A 13 kg soil sensor rides crosswise on a two-post mast on a rover. This member joins the posts' tops and carries the sensor. Positions are from its middle and its underside.

- Posts: 50 mm square, ending under it at 90 mm either side. Flat plates on its front and rear faces tie it to them, with two M5 bolts a post, 15 mm either side of the post's middle and 20 mm up.
- Sensor cradles lie on top, each held by M6 bolts at 282 and 328 mm. The weight acts at 302 mm.
- The inner M6 bolts have sleeves 11.7 mm across, put in from below. A solid plug 30 mm long fills each end, centred on the outer bolt.
- Ruts: reckon with three times the sensor's weight.
- Low mass, as it sits high. Outdoors; 25 a year.

Mass high on the mast costs stability, so this is aluminium tube, 6061-T6, sawn and drilled. The section is 50 × 40 × 3 mm. The 50 mm matches the posts, so the tie plates lie flat on both.

Each end plug is centred on its outer bolt, which puts the tube's ends at 343 mm and its length at 686 mm.

- **Tie bolts:** 5.5 mm holes straight through at mid-height, where bending stress is least.
- **Cradle bolts:** 6.6 mm holes from top to bottom. At the inner pair the lower wall is opened to 12 mm, so the sleeve passes in and bears under the top wall; tightening then can't dent the tube. The plugs do this job at the outer pair.

Three times half the sensor's weight is 191 N. At 212 mm from the post that makes 41 N m, or 7 MPa. The section is set by the joints, not by strength.

The model, in OpenSCAD:

```openscad
// Crossbar, along Y. The origin is its middle at mid-height, 20 mm above its underside.

$fn = 96;

SLEEVE_HOLE = 12;
// clearance holes
CLEAR_5 = 5.5;
CLEAR_6 = 6.6;
MAST_Y = 90;
CROSSBAR = [50, 40, 3, 3];  // width, height, wall, corner radius
CROSSBAR_Z0 = 595;
CROSSBAR_L = 686;
JOINT_BOLTS = [[-15, 615], [15, 615], [0, 574], [-15, 553], [15, 553]];
CRADLE_BOLT_Y = [282, 328];
SIDES = [-1, 1];
ALONG_X = [90, 0, 90];  // turns holes along X (y, z)
ALONG_Y = [90, 0, 0];   // turns a section along Y (x, z)

// Holes square to the XY plane: through all, or to a depth under it.
module holes(points, d, depth = 0) {
    for (p = points)
        translate([p[0], p[1], -depth])
            cylinder(d = d, h = depth > 0 ? depth : 2000, center = depth == 0);
}

// Square or rectangular tube, centred along Z, with sharp inner corners.
module tube(section, length) {
    w = section[0];
    h = section[1];
    wall = section[2];
    r = section[3];
    linear_extrude(length, center = true)
        difference() {
            offset(r = r) square([w - 2 * r, h - 2 * r], center = true);
            square([w - 2 * wall, h - 2 * wall], center = true);
        }
}

CROSSBAR_ZC = CROSSBAR_Z0 + CROSSBAR[1] / 2;
CROSSBAR_FRONT_HOLES = [
    for (s = SIDES, p = JOINT_BOLTS)
        if (p[1] > CROSSBAR_Z0) [s * MAST_Y + p[0], p[1] - CROSSBAR_ZC]
];
CROSSBAR_TOP_HOLES = [for (s = SIDES, y = CRADLE_BOLT_Y) [0, s * y]];
CROSSBAR_SLEEVES = [for (s = SIDES) [0, s * CRADLE_BOLT_Y[0]]];

difference() {
    rotate(ALONG_Y) tube(CROSSBAR, CROSSBAR_L);
    rotate(ALONG_X) holes(CROSSBAR_FRONT_HOLES, CLEAR_5);
    holes(CROSSBAR_TOP_HOLES, CLEAR_6);
    holes(CROSSBAR_SLEEVES, SLEEVE_HOLE, CROSSBAR[1]);
}
```
